Where an encoder lead enters a servo motor, water must get in neither along its jacket nor under the block that holds it. One seal per motor should do both, 20,000 a year, at up to 115 °C.

Heights are from the flat on the motor's shield. The lead comes from above; its 6 mm jacket ends at about 1.35 mm, and six wires go on downward in a bundle 2.2 mm thick. They pass through a slot in the aluminium, 10.5 x 5 mm with round ends, set 0.4 mm rearward of the lead, and its edges must not chafe them. Under the lead, this wall is about 5.9 mm thick. The holding block has a recess of 14 x 9.4 mm, round-ended and 1.2 mm high. Above that is a bore that narrows from 8.06 to 7.66 mm. A crimp ring on the jacket begins at 6.7 mm.

Two leak paths need two squeezed zones, and one moulding can have both. FKM keeps its spring at 115 °C, where common rubbers harden.

The foot is 13.2 by 8.8 mm and 1.5 mm thick. In the 1.2 mm recess it is pressed by 0.3 mm and seals on the flat. It is smaller than the recess, because rubber needs somewhere to go.

Above it a sleeve 8 mm across has a 5.6 mm bore, 0.4 mm under the jacket, so it grips the lead even before the block squeezes it. It ends at 5.8 mm, and the space up to the crimp ring takes its growth. The jacket stands on the foot, where the bore drops to 2.4 mm and only the wires continue.

A tail of 10.4 by 4.9 mm, offset 0.4 mm like the slot, reaches 5.8 mm down and keeps the wires off the metal. Its end is chamfered so that it finds the slot. One stepped pin forms both bores.

The part in FreeCAD (millimetres):

```python
"""Outlet bush."""

import FreeCAD as App
import Part
from FreeCAD import Vector

LEAD_IN = 0.3
SIGNAL_D = 6
SIGNAL_SLOT = (10.5, 5)
SIGNAL_SLOT_SHIFT = 0.4
BUSH_D = 8
BUSH_H = 5.8
BUSH_GRIP = 0.4
BUSH_FOOT = (13.2, 8.8)
BUSH_FOOT_T = 1.5
BUSH_TAIL_L, BUSH_TAIL_BORE, BUSH_TAIL_PLAY = 5.8, 2.4, 0.1  # its tail lines the slot


def slot(length, width):
    """Face of a slot along x, centred on the origin."""
    r = width / 2
    x = length / 2 - r
    return Part.Face(Part.Wire([
        Part.LineSegment(Vector(-x, -r, 0), Vector(x, -r, 0)).toShape(),
        Part.Arc(Vector(x, -r, 0), Vector(x + r, 0, 0), Vector(x, r, 0)).toShape(),
        Part.LineSegment(Vector(x, r, 0), Vector(-x, r, 0)).toShape(),
        Part.Arc(Vector(-x, r, 0), Vector(-x - r, 0, 0), Vector(-x, -r, 0)).toShape(),
    ]))


tail = slot(*[size - BUSH_TAIL_PLAY for size in SIGNAL_SLOT])
tail = tail.translated(Vector(0, SIGNAL_SLOT_SHIFT, -BUSH_TAIL_L)).extrude(Vector(0, 0, BUSH_TAIL_L))
tail = tail.makeChamfer(LEAD_IN, [e for e in tail.Edges if abs(e.CenterOfMass.z + BUSH_TAIL_L) < 1e-4])

foot = slot(*BUSH_FOOT).extrude(Vector(0, 0, BUSH_FOOT_T))
barrel = Part.makeCylinder(BUSH_D / 2, BUSH_H)
bush = tail.multiFuse([foot, barrel]).removeSplitter()

bore = Part.makeCylinder(BUSH_TAIL_BORE / 2, BUSH_H + BUSH_TAIL_L, Vector(0, 0, -BUSH_TAIL_L))
counterbore = Part.makeCylinder((SIGNAL_D - BUSH_GRIP) / 2, BUSH_H - BUSH_FOOT_T, Vector(0, 0, BUSH_FOOT_T))
bush = bush.cut(bore.fuse(counterbore)).removeSplitter()

result = bush
Part.show(result)
```
